A thin shaft links the output gear of a micro servo to its lower bearing and its angle sensor. Datum: output axis, z = 0 at the bearing's top face.

- Bearing 2 x 6 x 2.5 mm, z −2.5 to 0, inner ring Ø3.1 mm outside. It locates the shaft.
- Sensor rotor: z −6.4 to −3.4, bore Ø2.0 mm with a springy flat 0.62 mm from the axis. It slides on from below.
- Idler gear: bore Ø1.5 mm, z 1.55 to 4.3, turning freely; it needs a seat at z 1.55.
- First wheel of the gear train, on a pin beside the shaft: z 0.7 to 1.3, with 0.15 mm of float upward. Its teeth pass 1.21 mm from the output axis and must not touch the shaft.
- Output gear: underside z 4.45. Its hole is Ø1.46 mm for 1.8 mm, then Ø1.40 mm with a flat 0.53 mm from the axis. It is pressed on from above after its teeth have meshed.
- Both flats face the same way.
- Worst loads: 160 N mm of bending at z 4.45; 40 N downward, which must bypass the idler.
- 200,000 a year, 0 to 55 °C.

The idler's 1.5 mm bore caps the shaft at 1.48 mm just where it bends most: 160 / 0.318 = 500 MPa. That calls for hardened steel. 420 stainless at 52 HRC stands at about a third of its yield.

Heading from wire suits the number and forms the collar without cutting a 3 mm bar down to half its diameter. Seats, shoulders and flats are ground after hardening.

The collar, 3.0 x 0.5 mm, rests on the bearing's inner ring and takes the 40 N. Above it a 2.0 mm neck ends at z 1.55 and carries the idler, out of the path of that push. The bearing seat is 0.005 mm tight.

The top 2.3 mm is slimmer, 1.42 mm. It slides through the gear's 1.46 mm hole, so the teeth can mesh before anything grips; then both diameters press in, each 0.02 mm tight. The tail is 1.97 mm, to slide into the sensor. Both ends are pointed to find their flats.

The model, in build123d:

```python
"""Output spindle. A push on the horn goes down its shank and collar into the lower bearing, past the second gear."""

from build123d import *

FIT = 0.05
LEAD_IN, LEAD_IN_L = 0.2, 0.3  # across and along
WHEEL_FACE, WHEEL_GAP, FIRST_WHEEL_Z = [0.6, 0.8, 1.6, 3.0], 0.25, 17.4  # first, second, third and output wheel
WHEEL_Z = [FIRST_WHEEL_Z + sum(WHEEL_FACE[:gear]) + gear * WHEEL_GAP for gear in range(4)]  # their undersides
BREAK = 0.1  # edge break on small turned pieces
SPINDLE_D, NECK_D, NECK_BLEND, COLLAR_D, COLLAR_T = 1.48, 2.0, 0.1, 3.0, 0.5
RING_GRIP = 0.005  # in the MR62's inner ring
SOCKET_L = 1.8
KEY_X = 0.5
KEY_L = 2.2
KEY_D = 1.42
TAIL_D, TAIL_END, FLAT_X, FLAT_L = 1.97, 10.3, 0.65, 3.2  # slides into the potentiometer
POINT_L = 0.5  # both ends are pointed to below their flats
MR62 = (2, 6, 2.5, 3.1, 4.9)
LOWER_BEARING_Z = 14.2
COLLAR_Z = LOWER_BEARING_Z + MR62[2]


def half_section(profile):
    """The face that is revolved into a turned piece, from its outer profile (radius, z)."""
    with BuildSketch(Plane.XZ) as section:
        Polygon((0, profile[0][1]), *profile, (0, profile[-1][1]), align=None)
    return section.sketch


def level(part, z):
    """The edges of a part that lie flat at this height."""
    return part.edges().filter_by(lambda e: abs(e.bounding_box().min.Z - z) < 1e-4 and abs(e.bounding_box().max.Z - z) < 1e-4)


def spindle_profile():
    """Tail, bearing seat, collar, the neck that the second gear stands on, the shank and its slimmer end; z = 0 is the collar's underside."""
    end, neck, top = TAIL_END - COLLAR_Z, WHEEL_Z[1] - COLLAR_Z, WHEEL_Z[3] + SOCKET_L + KEY_L - COLLAR_Z
    seat_r, step = (MR62[0] + RING_GRIP) / 2, top - KEY_L - BREAK
    return [(FLAT_X - FIT, end), (TAIL_D / 2, end + POINT_L), (TAIL_D / 2, -MR62[2] - LEAD_IN_L), (seat_r, -MR62[2]), (seat_r, 0),
            (COLLAR_D / 2, 0), (COLLAR_D / 2, COLLAR_T), (NECK_D / 2, COLLAR_T), (NECK_D / 2, neck),
            (SPINDLE_D / 2, neck), (SPINDLE_D / 2, step - LEAD_IN), (KEY_D / 2, step), (KEY_D / 2, top - POINT_L), (KEY_X - FIT, top)]


def spindle_flats():
    """For the potentiometer and for the output gear: distance from the axis, from, to."""
    (_, end), *_, (_, top) = spindle_profile()
    return [(FLAT_X, end, end + FLAT_L), (KEY_X, top - KEY_L, top)]


with BuildPart() as spindle:
    revolve(half_section(spindle_profile()), axis=Axis.Z)
    fillet(level(spindle, WHEEL_Z[1] - COLLAR_Z).sort_by(SortBy.RADIUS)[0], NECK_BLEND)
    for x, low, high in spindle_flats():
        with Locations((x, 0, low)):
            Box(COLLAR_D, COLLAR_D, high - low, align=(Align.MIN, Align.CENTER, Align.MIN), mode=Mode.SUBTRACT)

result = spindle.part
```
